- The hollow shaft that joins a robot's rolling forearm to its ring gear, inside an oil-filled elbow.
- Distances run rearward from the forearm's seat.
- At 0: the forearm, with a socket 94 mm across and 3 mm deep, an O-ring in its floor, and eight M5 threads on a 76 mm circle. The screws can only be reached from the rear.
- 6 to 14: a lip seal for a 100 mm shaft.
- 26 to 42: a crossed roller bearing, 90 mm bore, located against its front face. Behind it a 90.2 mm ring slides on.
- 78: the ring gear, with a socket 90 mm across and 3.5 mm deep and eight 5.5 mm holes on a 79 mm circle. This joint must hold oil; the gear's screws enter from the oil side and have self-sealing heads.
- Through the middle: a 65 mm liner with a collar 68.5 mm across and 3 mm thick at the front.
- Load: 600 N m bending in a hard stop, 55 N m torque.
- Quantity: 1,500 a year.

A 65 mm passage inside a 90 mm bearing leaves a 12.5 mm wall, and two rings of screws have to share it. Strength isn't the difficulty: with the holes taken out, 600 N m gives about 15 MPa. C45 is chosen because it can be induction-hardened under the seal's lip. The shaft is turned from tube, drilled from both ends, hardened there and ground.

The forearm's screws pass right through the wall. Their heads sit 13.5 mm down in 9 mm holes, clear of the ring gear. Those holes come within 1 mm of the bore, so their 76 mm circle can't shrink. The gear's eight M5 threads lie between them, 11 mm deep.

Outside, the shaft steps from 100 mm at the seal to 90 mm at the bearing, and that step locates the bearing. Behind the bearing it is 0.04 mm smaller, so parts slide on. A step 1.15 mm long at the rear end holds an O-ring inside the gear's socket, and a shallow recess at the front takes the liner's collar.

The part in OpenSCAD (millimetres):

```openscad
// J4 shaft. z runs rearward from J3, the elbow's pivot; the forearm's seat is at z = -186.

$fn = 96;
TURNED_FN = 360;
eps = 0.01;

FOREARM_ROOT = -183;  // the forearm's rear face, from J3
LEAD_IN = 0.5;
PLAY = 0.04;  // off the diameter of a spigot
M5_PITCH = 0.8;
M5_CLEAR = 5.5;

J4_HYPOID_RADIUS = 8.5;
J4_BEARING = [90, 130, 16];
J4_SEAL = [100, 120, 8];
CORD_STEP = 1.15;
CORD_ROOM = 4.2;

DRUM_FRONT = FOREARM_ROOT + 1;
J4_PINION_X = -123;
J4_BEARING_X = -144;
J4_PASSAGE = 65;
ROOT_CIRCLE = 76;
ROOT_SPIGOT = 94;
J4_PITCH_X = J4_PINION_X + J4_HYPOID_RADIUS;
J4_RING_CIRCLE = 79;
J4_RING_SEAT = -6.5;
J4_SHAFT_REAR = J4_PITCH_X - J4_RING_SEAT;
J4_SHAFT_FRONT = FOREARM_ROOT - 3;
J4_SHOULDER = J4_BEARING_X - J4_BEARING[2];
ROOT_SCREW_SEAT = -121.5;
LINER_COLLAR = 68.5;

// Corners (diameter, z) from rows of (diameter, from, to).
function steps(rows) = [for (row = rows) for (z = [row[1], row[2]]) [row[0], z]];

J4_SHAFT = steps([
    [ROOT_SPIGOT - PLAY, J4_SHAFT_FRONT, DRUM_FRONT],
    [J4_SEAL[0] - PLAY, DRUM_FRONT, J4_SHOULDER],
    [J4_BEARING[0], J4_SHOULDER, J4_BEARING_X - 0.2],
    [J4_BEARING[0] - PLAY, J4_BEARING_X - 0.2, J4_SHAFT_REAR - CORD_STEP],
    [J4_BEARING[0] - CORD_ROOM, J4_SHAFT_REAR - CORD_STEP, J4_SHAFT_REAR],
    [J4_PASSAGE, J4_SHAFT_REAR, J4_SHAFT_FRONT + 3],
    [LINER_COLLAR + 0.2, J4_SHAFT_FRONT + 3, J4_SHAFT_FRONT]
]);

// A turned outline (diameter, z), up the outside and down the bore, as (radius, z) with its square outside corners chamfered.
function broken(profile, edge = LEAD_IN) =
    let (points = [for (p = profile) [p[0] / 2, p[1]]], n = len(points))
    [for (i = [0 : n - 1])
        let (
            here = points[i],
            a = here - points[(i + n - 1) % n],
            b = points[(i + 1) % n] - here,
            size = min(edge, norm(a) / 3, norm(b) / 3)
        )
        each (size > 0.14 && cross(a, b) > 0
            ? [here - a / norm(a) * size, here + b / norm(b) * size]
            : [here])
    ];

module circle_of(d, count, first = 0) {
    for (k = [0 : count - 1])
        rotate([0, 0, first + 360 * k / count])
            translate([d / 2, 0, 0])
                children();
}

module hole(d, start, end) {
    translate([0, 0, start])
        cylinder(d = d, h = end - start);
}

module tap(d, pitch, level, depth) {
    hole(d, level - depth, level + eps);
    hole(d - pitch, level - depth - 2 * pitch, level - depth + eps);
}

difference() {
    rotate_extrude($fn = TURNED_FN)
        polygon(broken(J4_SHAFT));

    circle_of(ROOT_CIRCLE, 8, 22.5) {
        hole(9, ROOT_SCREW_SEAT, J4_SHAFT_REAR + eps);
        hole(M5_CLEAR, J4_SHAFT_FRONT - eps, ROOT_SCREW_SEAT + eps);
    }

    circle_of(J4_RING_CIRCLE, 8)
        tap(5, M5_PITCH, J4_SHAFT_REAR, 11);
}
```
